A 1 kW brushless motor for a crawler's track needs its shaft: 4,000 rpm, 2.4 Nm rated and 5 Nm peak. Zero is the outboard face of the drive-end bearing, with the gear side positive. This 6202 (15 mm bore) lies from -11 to 0, and a 6201 (12 mm bore) from -70.7 to -60.7 mm. The magnet rotor, with a 20 mm bore and a 6 mm keyway, is pushed on from the tail and sits from -55 to -22 mm. A 4 Nm brake disc with a 10 mm bore, flattened 4 mm from the axis, fills -89 to -76 mm. Beyond the drive-end bearing the shaft must drive a wheel of 99 teeth, module 0.8, profile shift -0.5, that spans 9 to 21 mm at 45.2 mm centres. Volume is 400 a year.

The gear lies outside both bearings, so the pinion overhangs, and stiffness there matters most. The centres ask for 14 teeth, cut on the shaft with a shift of +0.5 against undercutting. The tips are 13.6 mm across, so the 15 mm bearing still passes over them.

At 5 Nm the mesh pushes with 950 N, 15 mm from the bearing's face. A neck of 9.9 mm all the way, just under the roots, would have 150 MPa there. Instead it swells in a cove to 14 mm, which leaves about 90 MPa at the worst place, near the pinion, and holds the pinion squarer to its wheel. The cove still leaves a hob of up to 30 mm across room to run out; a common 50 mm one would cut about 1 mm into the bearing's seat.

A 24 mm collar stops the rotor, which is bonded and keyed on a 19.95 mm seat. Diameters fall toward the tail so that everything slides on, and a milled flat drives the brake. The steel is 16MnCr5, hardened for the teeth and ground on the seats.

The model, in CadQuery:

```python
"""Rotor shaft. The neck swells toward the bearing in a cove that just clears the hob, and holds the overhung pinion square to its wheel.

The brief's zero, the outboard face of the drive-end bearing, lies at z = 138 here; the gear side is +z.
"""

import math
import cadquery as cq

LEAD = 0.5  # lead-in chamfer of bores, spigots and shaft ends
JOURNAL_PRESS = 0.01
BOND = 0.05
BEARINGS = {"6201": (12, 32, 10), "6202": (15, 35, 11), "6204": (20, 47, 14), "6205": (25, 52, 15), "6305": (25, 62, 17)}
WIDTH = {name: size[2] for name, size in BEARINGS.items()}
KEY_6 = (6, 6, 3.5, 2.8)
FIRST = (0.8, 14, 99)
SHIFT, BACKLASH = 0.5, 0.06
FLOAT = 0.3
MOTOR_PINION = (146, 160)
FRONT_BEARING = 127
NECK_D, NECK_LAND = 9.9, 1  # behind the motor's pinion, just under its roots
ROTOR_KEY = (100, 20)
ROTOR = (83, 116)
ROTOR_BORE = 20
BELL = (63, 78.5)
TAIL_BEARING = 67
TAIL_D, TAIL_FLAT, TAIL_END = 10, 4, 49


def polar(radius, angle):
    return radius * math.cos(math.radians(angle)), radius * math.sin(math.radians(angle))


def stepped(steps, lead=LEAD):
    """The outline of a shaft from its steps (diameter, from, to), with a lead-in on each outer corner."""
    points = []
    for k, (d, start, end) in enumerate(steps):
        r = d / 2
        before, after = (steps[j][0] / 2 if 0 <= j < len(steps) else 0 for j in (k - 1, k + 1))
        points += [(r - lead, start), (r, start + lead)] if r - before > lead else [(r, start)]
        points += [(r, end - lead), (r - lead, end)] if r - after > lead else [(r, end)]
    return points


def shaft_section(steps):
    return cq.Workplane("XZ").polyline([(0, steps[0][1]), *stepped(steps), (0, steps[-1][2])]).close()


def tip_d(module, teeth, shift):
    return module * (teeth + 2 + 2 * shift)


def gear_section(module, teeth, shift, z):
    """Involute teeth of 20 degrees, with a tooth on +X."""
    pressure, pitch_r = math.radians(20), module * teeth / 2
    base, tip, root = pitch_r * math.cos(pressure), tip_d(module, teeth, shift) / 2, pitch_r + module * (shift - 1.25)
    thick = module * (math.pi / 2 + 2 * shift * math.tan(pressure)) - BACKLASH
    involute = lambda a: math.tan(a) - a
    half = lambda r: math.degrees(thick / (2 * pitch_r) + involute(pressure) - involute(math.acos(min(base / r, 1))))
    start, step = max(base, root), 360 / teeth
    middle = start + (tip - start) * 0.4
    section = cq.Workplane("XY", origin=(0, 0, z)).moveTo(*polar(root, -half(root)))
    for k in range(teeth):
        a = k * step
        if root < start:
            section = section.lineTo(*polar(start, a - half(start)))
        section = (
            section.threePointArc(polar(middle, a - half(middle)), polar(tip, a - half(tip)))
            .threePointArc(polar(tip, a), polar(tip, a + half(tip)))
            .threePointArc(polar(middle, a + half(middle)), polar(start, a + half(start)))
        )
        if root < start:
            section = section.lineTo(*polar(root, a + half(root)))
        section = section.threePointArc(polar(root, a + step / 2), polar(root, a + step - half(root)))
    return section.close()


JOURNAL = {name: size[0] + JOURNAL_PRESS for name, size in BEARINGS.items()}
TAIL_SHOULDER, NECK = TAIL_BEARING + FLOAT + WIDTH["6201"], FRONT_BEARING + WIDTH["6202"]
ROTOR_SHAFT = [(TAIL_D - 0.03, TAIL_END, TAIL_BEARING - 2), (JOURNAL["6201"], TAIL_BEARING - 2, TAIL_SHOULDER), (16, TAIL_SHOULDER, ROTOR[0]), (ROTOR_BORE - BOND, *ROTOR),
               (24, ROTOR[1], ROTOR[1] + 4), (19, ROTOR[1] + 4, FRONT_BEARING), (JOURNAL["6202"], FRONT_BEARING, NECK)]
NECK_COVE = [(NECK_D / 2, MOTOR_PINION[0] - NECK_LAND), stepped(ROTOR_SHAFT)[-1]]


def key_seat(d, key, middle):
    """The plane on the floor of a keyway on +X, with its X along the shaft."""
    return cq.Plane(origin=(d / 2 - key[2], 0, middle), xDir=(0, 0, 1), normal=(1, 0, 0))


waist, foot = NECK_COVE
neck = (
    cq.Workplane("XZ")
    .moveTo(*foot)
    .lineTo(0, NECK)
    .lineTo(0, MOTOR_PINION[0])
    .lineTo(NECK_D / 2, MOTOR_PINION[0])
    .lineTo(*waist)
    .tangentArcPoint(foot, relative=False)
    .close()
    .revolve(360, (0, 0), (0, 1))
)
pinion = gear_section(FIRST[0], FIRST[1], SHIFT, MOTOR_PINION[0]).extrude(MOTOR_PINION[1] - MOTOR_PINION[0])
keyway = cq.Workplane(key_seat(ROTOR_BORE, KEY_6, ROTOR_KEY[0])).slot2D(ROTOR_KEY[1], KEY_6[0]).extrude(KEY_6[1])
# the flat drives the brake's disc
flat = cq.Workplane("XY", origin=(TAIL_FLAT, 0, TAIL_END)).box(TAIL_D, TAIL_D, BELL[0] - TAIL_END, centered=(False, True, False))

result = (
    shaft_section(ROTOR_SHAFT)
    .revolve(360, (0, 0), (0, 1))
    .union(neck)
    .union(pinion)
    .cut(keyway)
    .cut(flat)
)
```
